Two lever plates in a robot finger swing together on a fixed, hardened 3 mm pin, and this hub joins them and turns on the pin. The plates are 2 mm thick, have 4.48 mm holes and stand 2.2 mm apart, centred in a channel 6.6 mm wide; between them the eye of a link comes within 3.8 mm of the pin's axis. At full grip the hub is pressed on the pin with about 300 N while it turns slowly through some 55 degrees, with no regular oiling, and 300 are needed a year.

Slow swinging under load without regular oil calls for a bearing metal, so the hub is phosphor bronze. It is 6.2 mm long and bears on the pin over 5.8 mm, between the 0.2 mm chamfers of the bore, which gives 300 / (3 × 5.8) = 17 MPa. The length leaves 0.2 mm to each side of the channel.

The bore is reamed to 3.05 mm to run freely on the pin. Both ends are 4.5 mm in diameter, so each plate is pressed on with 0.02 mm of interference and needs no other fixing.

A collar in the middle, 2.2 mm wide, sets the distance between the plates. At 6.4 mm diameter, with its edges chamfered by 0.3 mm, it gives them 0.65 mm of flat shoulder all round and still clears the link's eye by 0.6 mm. The shape is round throughout, so it is turned, reamed and parted off from bar.

The part in CadQuery (millimetres):

```python
"""Rocker hub."""

import cadquery as cq

LEAD_IN = 0.3
END_LEAD_IN = 0.2

ROOT_PIN = 3
PIN_PLAY = 0.05
PLATE_T = 2
ROCKER_Y = 1.1
HUB_D = 4.5
HUB_COLLAR = 6.4

collar = (
    cq.Workplane("XY")
    .cylinder(2 * ROCKER_Y, HUB_COLLAR / 2)
    .edges("%CIRCLE")
    .chamfer(LEAD_IN)
)

result = (
    cq.Workplane("XY")
    .cylinder(2 * (ROCKER_Y + PLATE_T), HUB_D / 2)
    .union(collar)
    .faces(">Z")
    .workplane(origin=(0, 0, 0))
    .hole(ROOT_PIN + PIN_PLAY)
    .faces("<Z or >Z")
    .edges()
    .chamfer(END_LEAD_IN)
)
```
